Two AA cells in a toy's remote lie behind a door that may open only with a tool and must not shed any small part when it does. The case has a rebate for it of 75.3 x 33.8 mm, 1.5 mm deep, with corners of 2.4 mm radius; taking the rebate's middle and the case's outer face as datum, a slot 12.8 mm wide and 3 mm high runs 2.2 mm under the 1.5 mm thick edge at one short end and is open to the rebate's floor for 5.8 mm from that edge, and 32.3 mm from the middle toward the other end is a round recess, 8.6 mm across and 3.6 mm deep, with a hole in its floor for a 2.6 mm tapping thread and room for a retaining ring. Yearly need: 60,000.

One end can hook, so one screw is enough. A tongue 12 mm wide reaches 1.8 mm under the case's edge. It is 1.35 mm thick and has 0.15 mm of play there, so the door tilts in and then lies flat.

At the other end an 8 mm boss fills the recess. The screw's head sinks into a 5.3 mm well, 2.3 mm deep, which keeps it below the surface. A floor of 1.3 mm remains under the head. The screw passes through a 2.9 mm hole, and a ring pushed on behind the boss keeps it in the door when it is undone.

The plate is 74.5 x 33 mm, with 0.4 mm of play all round, and 1.5 mm thick to lie flush. ABS, injection moulded, suits the thin plate and the stressed tongue. The mould parts at the outer face, with cores for the well and for the space under the tongue.

The model, in CadQuery:

```python
"""Battery door. A tongue hooks under the case at one end. The screw at the other stays in the door, by a retainer pushed on behind.
z = 0 is the outer face, and z runs into the case. The rebate's middle is at x = 2.25, y = -4, and the tongue points to -x."""

import math
import cadquery as cq

THIN = 1.5
DRAFT = 1
SCREW_CLEAR = 2.9
WELL = 5.3
WELL_BOSS = 8
BAY = (-27.5, 27.5, -19, 11)
DOOR_ENDS = (-35, 39.5)
DOOR_SCREW = (34.5, -4)
DOOR_SUNK = 2.3
DOOR_BOSS = 3.6
DOOR_TONGUE = (2.2, 12)


def tan(angle):
    return math.tan(math.radians(angle))


outline = (
    cq.Sketch()
    .rect(DOOR_ENDS[1] - DOOR_ENDS[0], BAY[3] - BAY[2] + 3)
    .vertices()
    .fillet(2)
)
door = (
    cq.Workplane("XY", origin=(sum(DOOR_ENDS) / 2, (BAY[2] + BAY[3]) / 2, 0))
    .placeSketch(outline)
    .extrude(THIN, taper=DRAFT)
)

boss_height = DOOR_BOSS - 0.5
boss = (
    cq.Workplane("XY", origin=(*DOOR_SCREW, 0.5))
    .circle(WELL_BOSS / 2 + boss_height * tan(DRAFT))
    .extrude(boss_height, taper=DRAFT)
)

tongue = (
    cq.Workplane("XY", origin=(DOOR_ENDS[0], DOOR_SCREW[1], 1))
    .rect(2 * DOOR_TONGUE[0], DOOR_TONGUE[1])
    .extrude(2 * THIN - 1, taper=DRAFT)
)

# The well that sinks the screw's head, and the room under the tongue.
well = (
    cq.Workplane("XY", origin=(*DOOR_SCREW, 0))
    .circle(WELL / 2 + DOOR_SUNK * tan(DRAFT))
    .extrude(DOOR_SUNK, taper=DRAFT)
)
room_height = THIN + 0.15
room_grow = room_height * tan(3)
room = (
    cq.Workplane("XY", origin=(DOOR_ENDS[0] - 1.95, DOOR_SCREW[1], 0))
    .rect(4.1 + 2 * room_grow, DOOR_TONGUE[1] + 0.2 + 2 * room_grow)
    .extrude(room_height, taper=3)
)

screw_hole = (
    cq.Workplane("XY", origin=(*DOOR_SCREW, DOOR_SUNK))
    .circle(SCREW_CLEAR / 2)
    .extrude(DOOR_BOSS - DOOR_SUNK, taper=-DRAFT)
)

result = door.union(boss).union(tongue).cut(well).cut(room).cut(screw_hole)
```
